Design the forearm of a robot whose wrist is held from one side only. x runs along it from the elbow axis; y is sideways.

- Root: roll reducer's output at x = 243, 100 mm across, six M6 on a 64 circle, a 6 mm dowel that stands out 8 mm on an 80 circle midway between two of them, hollow for cables and a 10 mm vacuum hose.
- Tip: wrist axis along y at x = 800. The wrist reducer has an 86 mm body and six M4 on a 95 circle; it bolts on from the -y side against y = -66. The wrist turns from y = -52 inward.
- Two motors, 60 mm square and 112 long, at x = 380 and 482, axes along y. They hang on plates against y = -76, each with four M5 at ±41 and ±14 mm. Toothed belts run from them to the tip, out to y = -109.

Worst load: 1,200 N sideways at the wrist axis. Someone must reach the motor plugs. 80 a year. Keep it light.

The root has to be a tube for cables, and the tip has to be a flat blade beside the wrist. Casting lets one flow into the other, so this is A356 in sand, with the faces milled afterwards.

The tube is 56 mm in radius, which hides both motors inside it. They drop in through two 66 x 80 mm windows. A 72 x 40 mm opening on top admits fingers to a plug.

The blade is an open tray, 124 mm high, with 9 mm side walls and a floor of about 11 mm. The inner belt runs in it. The outer one runs mostly beyond the rim at y = -100, and its pulleys stand out 9 mm, so the rim is tapped for a hollow cover that closes over them.

Sideways bending is the weak direction. At x = 625, where the plain tray starts, 1,200 N × 175 mm gives 210 N·m, or about 25 MPa. The inner side is milled back to y = -54, so the wrist turns with 2 mm to spare. The zero mark on that face is 2 mm across and lies at z = 51, 0.5 mm clear of the M4 hole at z = 47.5. A 3 mm mark at z = 50 would cut 1 mm into that hole.

The model, in FreeCAD:

```python
"""Forearm."""

import math
import FreeCAD as App
import Part
from FreeCAD import Vector


def ring(circle, count, first=0, about=(0, 0)):
    """Places on a bolt circle."""
    turns = [math.radians(first + 360 * k / count) for k in range(count)]
    return [(about[0] + circle / 2 * math.cos(t), about[1] + circle / 2 * math.sin(t)) for t in turns]


def grid(us, vs):
    return [(u, v) for u in us for v in vs]


def corners(u, v):
    return grid((-u, u), (-v, v))


PITCH = {3: 0.5, 4: 0.7, 5: 0.8, 6: 1, 8: 1.25, 10: 1.5, 12: 1.75, 16: 2}
LEAD_IN, STOCK, DRAFT = 0.4, 3, 1.5
PIN_HOLE = 6.1
PIN_DEPTH = 9
ZERO_MARK, MARK_DEPTH = 3, 1.5  # at each axis two marks meet at zero, where the encoder is set
GREASE_PLUG = 8
FOREARM = 800
J4_OUT_PIN = ring(80, 1, 30)
J4_OUT_BOLTS = ring(64, 6)
ROOT, MOUTH, TUBE_R, MOUTH_D, MOUTH_AT = 240, 532, 56, 66, (10, 0)
BLADE_START, BLADE_R, BLADE_WALL = 347, 62, 9
BLADE_IN = -54
WINDOW_FLOOR = -56
BLADE_FLOOR = -66
MOTOR_PAD = -76
BLADE_RIM = -100
J6_MOTOR_X, J5_MOTOR_X, FLOOR_STEP, HOSE_WINDOW, HOSE_CLIP = 380, 482, 545, (318, 22), (640, 38)
MOTOR_PLATE_BOLTS = corners(41, 14)
BLADE_BOLTS = grid((370, 580, 780), (-57.5, 57.5))
PULLEY_WIDTH = 13
J5_PULLEY_Y = -82
J5_BODY = 86
J5_CASE_BOLTS = ring(95, 6, 30)
HATCH_AT, HATCH_Z, HATCH, HATCH_WINDOW = (342, 2), 57, (100, 54), (72, 40)
HATCH_BOLTS, PULLEY_PORT = ring(86, 2, 0, HATCH_AT), (J5_PULLEY_Y - PULLEY_WIDTH / 2, 0)
WRIST_R = 48
X, Y, Z = Vector(1, 0, 0), Vector(0, 1, 0), Vector(0, 0, 1)
AXES = {"x": X, "y": Y, "z": Z}
TURNS = {"x": App.Rotation(Vector(1, 1, 1), 120), "y": App.Rotation(X, 90), "z": App.Rotation()}


def across(axis, w):
    """Places a profile (u, v) at w: on (y, z) for x, (x, z) for y, (x, y) for z."""
    return App.Placement(AXES[axis] * w, TURNS[axis])


def point(axis, uv, w):
    return across(axis, w).multVec(Vector(uv[0], uv[1], 0))


def closed(spans):
    """A face inside straight spans (start, end), with a tangent arc over each gap."""
    edges = []
    for (start, end), (following, _) in zip(spans, spans[1:] + spans[:1]):
        edges.append(Part.LineSegment(start, end).toShape())
        chord = following - end
        if chord.Length > 1e-6:
            way = (end - start).normalize() + chord * (1 / chord.Length)
            middle = end + way * (chord.Length / way.Length ** 2)
            edges.append(Part.Arc(end, middle, following).toShape())
    return Part.Face(Part.Wire(edges))


def outline(points):
    """A polygon; a third number rounds that corner."""
    bends = []
    for before, here, after in zip(points[-1:] + points[:-1], points, points[1:] + points[:1]):
        corner = Vector(here[0], here[1], 0)
        back = (Vector(before[0], before[1], 0) - corner).normalize()
        onward = (Vector(after[0], after[1], 0) - corner).normalize()
        radius = here[2] if len(here) > 2 else 0
        reach = radius / math.tan(back.getAngle(onward) / 2)
        bends.append((corner + back * reach, corner + onward * reach))
    return closed([(a[1], b[0]) for a, b in zip(bends, bends[1:] + bends[:1])])


def pads(width, height, radius, at=(0, 0), inset=0):
    u, v, r = width / 2 - inset, height / 2 - inset, radius - inset
    return outline([(at[0] + a * u, at[1] + b * v, r) for a, b in ((-1, -1), (1, -1), (1, 1), (-1, 1))])


def belted(circles, inset=0):
    """The outline that a belt takes anticlockwise round circles (u, v, r); it leaves those with a negative r outside."""
    wheels = [(Vector(u, v, 0), r - inset) for u, v, r in circles]
    spans = []
    for (a, ra), (b, rb) in zip(wheels, wheels[1:] + wheels[:1]):
        turn = App.Rotation(Z, -math.degrees(math.acos((ra - rb) / (b - a).Length)))
        normal = turn.multVec((b - a).normalize())
        spans.append((a + normal * ra, b + normal * rb))
    return closed(spans)


def prism(axis, face, w0, w1):
    return face.transformed(across(axis, w0).toMatrix()).extrude(AXES[axis] * (w1 - w0))


def drafted(section, y0, y1, edge=0, draft=DRAFT):
    """A solid that narrows from y0 to y1, with its far edge rounded; section(inset) gives its outline."""
    inset = (y1 - y0) * math.tan(math.radians(draft))
    near = section(0).transformed(across("y", y0).toMatrix())
    far = section(inset).transformed(across("y", y1).toMatrix())
    solid = Part.makeLoft([near.OuterWire, far.OuterWire], True, True)
    if edge:
        solid = solid.makeFillet(edge, [e for e in solid.Edges if all(abs(v.Y - y1) < 1e-5 for v in e.Vertexes)])
    return solid


def bore(axis, d, w0, w1, at=((0, 0),)):
    way = AXES[axis] * math.copysign(1, w1 - w0)
    return [Part.makeCylinder(d / 2, abs(w1 - w0), point(axis, uv, w0), way) for uv in at]


def turned(profile):
    """Revolves (radius, x) about the x axis."""
    return outline([(p[1], p[0]) + tuple(p[2:]) for p in profile]).revolve(Vector(0, 0, 0), X, 360)


def seat(axis, d, mouth, floor, at=(0, 0)):
    """A bore with a lead-in."""
    way = AXES[axis] * math.copysign(1, floor - mouth)
    lead_in = Part.makeCone(d / 2 + LEAD_IN, d / 2, LEAD_IN, point(axis, at, mouth), way)
    return bore(axis, d, mouth, floor, [at]) + [lead_in]


def tapped(axis, m, mouth, end, at=((0, 0),)):
    """Blind threads, drilled three pitches deeper."""
    drilled = end + math.copysign(3 * PITCH[m], end - mouth)
    return bore(axis, m, mouth, end, at) + bore(axis, round(m - PITCH[m] + 0.01, 1), mouth, drilled, at)


BLADE = [(BLADE_START, 0, BLADE_R), (FOREARM, 0, BLADE_R)]
TUBE_SECTION = [(0, 0, TUBE_R), (-72, 52, 7), (-72, -52, 7)]


def forearm_casting():
    part = drafted(lambda inset: belted(BLADE, inset), BLADE_RIM - STOCK, BLADE_IN - 1, 6)
    height = BLADE_IN + STOCK - BLADE_FLOOR
    boss_r = 106 / 2
    part = part.fuse(Part.makeCone(boss_r, boss_r - height * math.tan(math.radians(DRAFT)), height, Vector(FOREARM, BLADE_FLOOR, 0), Y))
    part = part.fuse(drafted(lambda inset: pads(140, 112, 16, (555, 0), inset), BLADE_FLOOR, -26, 10, 4))
    tube = prism("x", belted(TUBE_SECTION), ROOT, MOUTH + 12)
    tube = tube.common(prism("z", outline([(BLADE_START - 8, -80), (MOUTH + 6, -80), (MOUTH + 2, 60), (ROOT + 40, 60), (ROOT + 30, 0)]), -70, 70))
    part = part.fuse(tube)
    part = part.fuse(drafted(lambda inset: pads(HATCH[0] + 8, 22, 4, (HATCH_AT[0], HATCH_Z - 7), inset), -58, HATCH_AT[1] + HATCH[1] / 2 + 2))
    part = part.fuse(turned([(0, ROOT - 6), (TUBE_R + 3, ROOT - 6), (TUBE_R + 3, ROOT + 22, 20), (TUBE_R - 1, ROOT + 75), (0, ROOT + 75)]))
    part = part.cut(prism("z", outline([(ROOT - 5, -60), (ROOT - 2.5, 60), (0, 60), (0, -60)]), -70, 70))
    return part.removeSplitter()


def motor_windows():
    return [pads(66, 80, 6, (x, 6)) for x in (J6_MOTOR_X, J5_MOTOR_X)]


def forearm_room():
    part = prism("x", belted([(0, 0, TUBE_R - 7), (-58, 44, 6), (-58, -44, 6)]), BLADE_START - 4, MOUTH - 5)
    part = part.fuse(prism("y", pads(100, 92, 10, (MOUTH + 33, 0)), BLADE_FLOOR + 8, -33))
    part = part.fuse(turned([(0, ROOT + 20), (TUBE_R - 9, ROOT + 20, 6), (TUBE_R - 9, BLADE_START), (0, BLADE_START)]))
    return part.removeSplitter()


def hatch_seat():
    return pads(HATCH[0] + 26, HATCH[1] + 14, 8, (HATCH_AT[0], HATCH_AT[1] + 4))


def hatch_window():
    """Fingers reach the J6 motor's plug through it; the J5 motor is plugged before, through the J6 motor's window."""
    return pads(*HATCH_WINDOW, 8, HATCH_AT)


def lower_tray():
    return belted([(FLOOR_STEP + 12, 40, 12), (FLOOR_STEP + 12, -40, 12), (FOREARM, 0, BLADE_R - BLADE_WALL)])


part = forearm_casting()
part = part.cut(forearm_room())
part = part.cut(prism("y", belted(BLADE, -5), BLADE_RIM, BLADE_RIM - STOCK))
part = part.cut(prism("y", belted(BLADE, BLADE_WALL), BLADE_RIM, MOTOR_PAD))
part = part.cut(prism("y", lower_tray(), BLADE_RIM, BLADE_FLOOR))
part = part.cut([prism("y", window, MOTOR_PAD, WINDOW_FLOOR) for window in motor_windows()])
part = part.cut(bore("y", 32, MOTOR_PAD, -26, [HOSE_WINDOW]))
part = part.cut(bore("y", 110, BLADE_IN, BLADE_IN + STOCK, [(FOREARM, 0)]))
part = part.cut(seat("y", J5_BODY, BLADE_FLOOR, BLADE_IN, (FOREARM, 0)))
part = part.cut(bore("y", 4, BLADE_FLOOR, BLADE_IN, [(FOREARM + x, z) for x, z in J5_CASE_BOLTS]))
part = part.cut(tapped("y", 5, MOTOR_PAD, MOTOR_PAD + 13, [(m + x, z) for m in (J6_MOTOR_X, J5_MOTOR_X) for x, z in MOTOR_PLATE_BOLTS]))
part = part.cut(bore("y", 5, BLADE_FLOOR, BLADE_IN, [(HOSE_CLIP[0], HOSE_CLIP[1] - 24)]))
part = part.cut(tapped("y", 4, BLADE_RIM, BLADE_RIM + 9, BLADE_BOLTS))
part = part.cut(bore("x", 2 * TUBE_R + 10, ROOT, ROOT - 2 * STOCK))
part = part.cut(seat("x", 100, ROOT, ROOT + 3))
part = part.cut(bore("x", 36, ROOT, ROOT + 22))
part = part.cut(bore("x", 6, ROOT, ROOT + 22, J4_OUT_BOLTS))
part = part.cut(bore("x", MOUTH_D, MOUTH + 8, MOUTH - 9, [MOUTH_AT]))
part = part.cut(bore("x", PIN_HOLE, ROOT + 3, ROOT + 3 + PIN_DEPTH, J4_OUT_PIN))
part = part.cut(prism("z", hatch_seat(), HATCH_Z, HATCH_Z + 10))
part = part.cut(prism("z", hatch_window(), 0, HATCH_Z))
part = part.cut(bore("z", 4, 0, HATCH_Z, HATCH_BOLTS))
part = part.cut(bore("z", ZERO_MARK, TUBE_R + 3, TUBE_R + 3 - MARK_DEPTH, [(ROOT + 4, 0)]))
part = part.cut(bore("x", GREASE_PLUG, FOREARM, FOREARM + BLADE_R, [PULLEY_PORT]))  # for the key to the pitch pulley's set screw
part = part.cut(bore("y", 2, BLADE_IN, BLADE_IN - MARK_DEPTH, [(FOREARM, WRIST_R + 3)]))  # a smaller zero mark, clear of the M4 hole beside it

result = part.removeSplitter()
Part.show(result)
```
